Design the upright wall of a lift-off hood for the round nose of a warehouse cart. A mild steel top sheet closes it above.

Lengths run forward from the side boxes' front faces, heights from the floor. The deck lies at 275 mm; its edge is 350 mm from the centre line, then turns through a half circle centred 245 mm forward. The wall must be flush with it. The top sheet's outer face is 646 mm high at the boxes and falls forward at 6 degrees.

M5 threads for holding the hood are 289 mm high: one on each side, 104 mm forward, and one at the nose. Two recessed hand pulls sit 84 mm forward and 487 mm high. Their bodies are 101 x 27 mm with round ends, and their M4 studs are 57 mm either side of centre. 300 a year.

The wall is a single curve, so one sheet can be rolled to it without a seam at the nose. I use 1.5 mm DC01: soft enough to roll smoothly, light enough to lift by hand, and easy to weld to the top.

It has two straight sides of 243 mm and a half circle of 350 mm outside radius, flush with the deck. The sides stop 2 mm short of the boxes, so the hood drops in without scraping. The upper edge is cut along the underside of the sloping top sheet, which then covers the edge.

Each pull gets a slot of 102 x 28 mm and two 4.5 mm holes. The screw holes are 6.6 mm for M5, because a rolled and welded hood won't repeat to the millimetre.

The model, in build123d:

```python
"""Hood skirt."""

import math
from build123d import *

T1 = 1.52
AFT = (1, 0, 0)
CLEAR = {3: 3.4, 4: 4.5, 5: 5.5, 6: 6.6, 8: 9, 10: 11}


def sin(degrees):
    return math.sin(math.radians(degrees))


def cos(degrees):
    return math.cos(math.radians(degrees))


def polar(radius, angle, centre=(0, 0)):
    return centre[0] + radius * cos(angle), centre[1] + radius * sin(angle)


def both(half, centre=0):
    return centre - half, centre + half


HALF = 350
NOSE_X = -245  # centre of the round nose
DECK_Z = 275
ROOF_Z, ROOF_SLOPE = 646, 6
HOOD_END_X = -2
PULL_X, PULL_Z, PULL_STUD = -84, 487, 57
HOOD_SCREW_X, HOOD_SCREW_Z = -104, 289


def seat(point, way, x=None):
    """A frame at a point, with z along way."""
    return Location(Plane(point, x_dir=x, z_dir=way))


def boss(d, length, way, *points, mode=Mode.ADD):
    with Locations(*(seat(p, way) for p in points)):
        Cylinder(d / 2, length, align=(Align.CENTER, Align.CENTER, Align.MIN), mode=mode)


def bore(d, depth, way, *points):
    boss(d, depth, way, *points, mode=Mode.SUBTRACT)


def run_on(start, heading, runs, offset=0):
    """The corners of a line of straights (a length) and bends (degrees to the left, radius), offset to its left."""
    here, steps = polar(offset, heading + 90, start), []
    for run in runs:
        if isinstance(run, tuple):
            turn, side = run[0], math.copysign(1, run[0])
            radius = run[1] - side * offset
            centre = polar(radius, heading + 90 * side, here)
            steps.append([here, *(polar(radius, heading - 90 * side + turn * k, centre) for k in (0.5, 1))])
            heading += turn
        else:
            steps.append([here, polar(run, heading, here)])
        here = steps[-1][-1]
    return steps


def draw(steps):
    for step in steps:
        ThreePointArc(*step) if len(step) == 3 else Line(*step)


def band(start, heading, runs, t):
    """The section of a rolled or bent sheet that lies left of such a line."""
    near, far = run_on(start, heading, runs), run_on(start, heading, runs, t)
    with BuildSketch() as section:
        with BuildLine():
            draw(near + far + [[near[0][0], far[0][0]], [near[-1][-1], far[-1][-1]]])
        make_face()
    return section.sketch


HOOD_TOP = Pos(0, 0, ROOF_Z) * Rot(0, -ROOF_SLOPE, 0)

straight = HOOD_END_X - NOSE_X
with BuildPart() as skirt:
    extrude(Plane.XY.offset(DECK_Z) * band((HOOD_END_X, HALF), 180, [straight, (180, HALF), straight], T1), 400)
    split(bisect_by=Plane(HOOD_TOP).offset(-T1), keep=Keep.BOTTOM)
    with BuildSketch(Plane.XZ):
        with Locations((PULL_X, PULL_Z)):
            SlotOverall(102, 28)
            with Locations(*[(x, 0) for x in both(PULL_STUD)]):
                Circle(CLEAR[4] / 2)
        with Locations((HOOD_SCREW_X, HOOD_SCREW_Z)):
            Circle(CLEAR[6] / 2)
    extrude(amount=HALF, both=True, mode=Mode.SUBTRACT)
    bore(CLEAR[6], 10, AFT, (NOSE_X - HALF - 1, 0, HOOD_SCREW_Z))

result = skirt.part
```
